- Closes the turning gap at a robot wrist joint against dust and splash (IP64), from -20 to 45 °C.
- Outside it: the housing's still bore, 70 H6, aluminium. The housing's mouth stands 0.5 mm off the next link's collar and has a 0.5 mm chamfer, so the bore starts 1 mm from the collar.
- Inside it: the output flange, turning at up to 30 rpm either way. An O-ring of 1.5 mm cord lies there in an open groove, 2 mm wide, with its floor at radius 32.75.
- Endwise: 2.5 mm between a step on the flange and the next link's collar, which shuts the space.
- It is fitted by hand from the open end, after the O-ring, and can't be greased again later.
- Little drag: the controller senses contact with people from motor current.
- 1,500 a year, three in each arm.

An O-ring rubbing on the dry bore would drag and wear, so it shouldn't slide at all. I put a PTFE ring over it: the cord presses the ring outward, and only PTFE touches the aluminium. It needs no grease and drags little at 0.07 × π × 0.5 = 0.11 m/s.

The ring is 1 mm thick, 70 outside and 68 inside. That leaves the cord 1.25 mm of its 1.5, a squeeze of 17%. At that thickness PTFE still gives enough for the cord to hold it against the bore. The width is 2.4 mm, so it has 0.05 mm free at each end and isn't pinched between flange and collar. Its limits are 2.3 and 2.4 mm, because the space, turned to ISO 2768-m, may come out at 2.4. The inner 1.45 mm of the width runs on the bore, and the rest stands out past the bore's edge. Midway in its groove the cord presses right on that edge, and the ring can tip off the bore. Pushing the cord against the groove's wall brings its middle only about 0.2 mm further in, and the housing's chamfer alone may come out 0.2 mm larger. So the flange must change: its groove, still 2 mm wide, has to lie 0.5 mm further in, right up to the step. Midway in it the cord then presses 1.5 - 1 = 0.5 mm inside the bore's edge.

One inner edge has a 0.4 mm chamfer. It goes in first and rides over the cord, which stands 0.25 mm proud of the ring's bore. The piece is turned and parted from PTFE tube, with no tooling of its own.

The model, in CadQuery:

```python
"""Small slide ring. z runs along the joint's axis: the next link's collar ends at z = -54, and the flange's step lies at z = -51.5.
The chamfered end goes in first, toward +z."""

import cadquery as cq

seam_z = -54
gear_r = 35
spline_z = -50.5
SLIDE = 1
slide_r = gear_r - SLIDE
slide_ring_high = spline_z - seam_z - 1

low, high = seam_z + 0.05, seam_z + slide_ring_high - 0.05

result = (
    cq.Workplane("XY", origin=(0, 0, low))
    .circle(gear_r)
    .circle(slide_r)
    .extrude(high - low)
    .faces(">Z")
    .edges(cq.selectors.RadiusNthSelector(0))
    .chamfer(0.4)
)
```
